- Two of these hold a sideways thruster's tunnel to a frame in an underwater vehicle.
- The tunnel is a polypropylene pipe, 200 mm outside with a 5 mm wall. It passes square through the flange.
- The frame is an upright aluminium plate, 16 mm thick, whose near face lies 164 mm from the pipe's axis and parallel to it. It can be reached from its far side.
- Each flange takes 100 N along the pipe, in either direction, as the thruster reverses.
- The joint with the pipe must last in sea water without loosening, from -10 to 45 °C.
- Make 40 a year.

The pipe sets the material: polypropylene welds to polypropylene, and a weld can't work loose as a clamp might. I rout the flange from 20 mm sheet, since a laser would leave a melted, tapered edge at that thickness, with a 200.2 mm hole for the pipe and an 18 mm rim round it for the weld.

Straight sides run from the rim to a foot 160 mm wide. Thrust bends the plate about that foot: 100 N x 164 mm = 16 N m, or 1.5 MPa in a section of 160 x 20 mm.

Two M8 screws, 120 mm apart, come through the frame into the foot's edge. With half the thickness as lever they share 1,640 N, so 820 N each. That is why they reach 19 mm into the plastic, and why the sheet is 20 mm thick: it leaves 6 mm on each side of the thread.

The part in CadQuery (millimetres):

```python
"""Fore flange."""

import math
import cadquery as cq

FRAME_T = 16
FORE_FRAME_Y = 752
TUBE_D = 200
LATERAL_YS = (588, 2293)
FLANGE_T = 20
FLANGE_RIM = 18
FLANGE_FOOT = 160
COARSE = {3: 0.5, 4: 0.7, 5: 0.8, 6: 1, 8: 1.25, 10: 1.5, 12: 1.75}
FORE_REACH = FORE_FRAME_Y - LATERAL_YS[0]


def tapped(d, length):
    """A blind threaded hole along Y from the origin. It ends in the drill's point; the thread is drawn at its major diameter."""
    step = COARSE[d]
    r = round(d - step + 0.01, 1) / 2
    depth = length + 3 * step
    points = [
        (0, -1),
        (d / 2, -1),
        (d / 2, length),
        (r, length),
        (r, depth),
        (0, depth + r / math.tan(math.radians(59))),
    ]
    return cq.Workplane("XY").polyline(points).close().revolve(360, (0, 0), (0, 1))


def flange(tube_d, reach):
    radius = tube_d / 2 + FLANGE_RIM
    corner = (FLANGE_FOOT / 2, -reach)
    angle = math.atan2(corner[1], corner[0]) + math.acos(radius / math.hypot(*corner))
    tangent = (radius * math.cos(angle), radius * math.sin(angle))
    return (
        cq.Workplane("XY")
        .moveTo(-corner[0], corner[1])
        .lineTo(*corner)
        .lineTo(*tangent)
        .threePointArc((0, radius), (-tangent[0], tangent[1]))
        .close()
        .moveTo(0, 0)
        .circle(tube_d / 2 + 0.1)  # cut to suit the measured lot of pipe
        .extrude(FLANGE_T)
    )


tube_d = TUBE_D
reach = FORE_REACH

# M8x35 screws through the frame
screw_d, screw_length = 8, 35
thread = tapped(screw_d, math.ceil(screw_length - FRAME_T + 1.5 * COARSE[screw_d]))

result = flange(tube_d, reach)
for x in (-60, 60):
    result = result.cut(thread.translate((x, -reach, FLANGE_T / 2)))
```
